Operators must watch a plate being sprayed and spun while mist and drops stay inside, so the lid of this spin coater needs a clear hood, 150 a year. Its rim lies in a recess 232.6 mm across and 2.5 mm deep, over an opening of 208 mm, and washers reach in over it to radius 114.5 mm; measured from the recess's floor, pipework inside stands up to 50 mm high within a radius of 85 mm. On top it needs a flat place for a knob with a foot of 37 mm, and at 17 mm height an opening, square to the wall, for a spare M10 tube bush; it meets developer and water at room temperature.

Hot acrylic sheet drawn over one tool gives a clear hood without a seam, and the tool is affordable at 150 a year where an injection mould isn't.

The hood is formed from 6 mm sheet. Inside the flange, 366 cm² of flat sheet stretch to about 856 cm², which leaves wall and crown 2.6 mm thick on average and thinner in places; 2.5 mm sheet would leave them only 1.1 mm on average. The hot sheet is blown into a bubble before the tool goes in, since otherwise the crown would stay thick and the wall would take nearly all the stretch. The flange hardly stretches and would stand up to 3.5 mm out of its recess, so it is turned down from above to 2.5 mm. The program draws 2.5 mm throughout, which for wall and crown stands for the average.

The flange is 232 mm across and 2.5 mm thick, so it lies flush in the recess with 0.3 mm of play all round, and the washers hold it by 1.5 mm of overlap. No holes are drilled near its edge, where acrylic would crack.

The wall starts at 108 mm radius and leans in by 2.7°, and by about 4° above a small step near half height, so the hood comes off the tool. It is 104 mm high, well clear of the pipework. The crown slopes at 16°, which leads drops outward, and is flat only within 20 mm of the axis, enough for the knob.

The bush's hole, 10.5 mm, is drilled in a jig after trimming.

The part in build123d (millimetres):

```python
"""Dome."""

import math
from build123d import *

SHEET = 1.21  # 18 gauge stainless
BEND_R = 1.3
DOME_T = 2.5  # formed from 6 mm sheet: wall and crown come out at 2.6 on average, and the flange is turned down to 2.5
DOME_FLANGE_R = 116
DOME_H = 104
DOME_WALL = [(108, DOME_T, 2), (105.8, 49, 5), (101, 54, 3), (98.5, 87, 24), (40, DOME_H, 140)]  # radius, height, corner radius
PORT_Z = 17
PORT_HOLE = 10.5
PORT_LEAN = math.atan2(DOME_WALL[0][0] - DOME_WALL[1][0], DOME_WALL[1][1] - DOME_T)  # the port stands square to the dome's wall
PORT_R = DOME_WALL[0][0] - (PORT_Z - DOME_T) * math.tan(PORT_LEAN)
CUT = Mode.SUBTRACT
TO_Y = Rot(-90, 0, 0)


def outline(*corners):
    """A face through corners (x, y), or (x, y, radius) where they are rounded."""
    with BuildSketch() as face:
        Polygon(*[corner[:2] for corner in corners], align=None)
        for x, y, radius in (corner for corner in corners if len(corner) == 3):
            fillet(face.vertices().sort_by_distance((x, y, 0))[0], radius)
    return face.sketch


def both_faces(points, thick=SHEET, radius=BEND_R):
    """The corners of both faces of a sheet that lies to the left of points. A point's third value is its own radius."""
    ways = [(Vector(*b[:2]) - Vector(*a[:2])).normalized() for a, b in zip(points, points[1:])]
    near, far = [], []
    for point, before, after in zip(points, ways[:1] + ways, ways + ways[-1:]):
        shift = (before + after) * (thick / (1 + before.dot(after)))
        turn = before.cross(after).Z
        near.append(tuple(point[:2]))
        far.append((point[0] - shift.Y, point[1] + shift.X))
        if abs(turn) > 1e-6:
            own = point[2] if len(point) == 3 else radius + thick * (turn > 0)
            near[-1] += (own,)
            far[-1] += (own - math.copysign(thick, turn),)
    return near, far


def folded(points, thick=SHEET, radius=BEND_R):
    """The section of a sheet that lies to the left of points."""
    near, far = both_faces(points, thick, radius)
    return outline(*near, *far[::-1])


DOME_PORT = Pos(0, PORT_R, PORT_Z) * Rot(math.degrees(PORT_LEAN), 0, 0) * TO_Y

with BuildPart() as dome:
    revolve(Plane.XZ * folded([(DOME_FLANGE_R, DOME_T), *DOME_WALL, (0, DOME_H)], DOME_T), Axis.Z)
    with Locations(DOME_PORT):
        Cylinder(PORT_HOLE / 2, 4 * DOME_T, mode=CUT)

result = dome.part
```
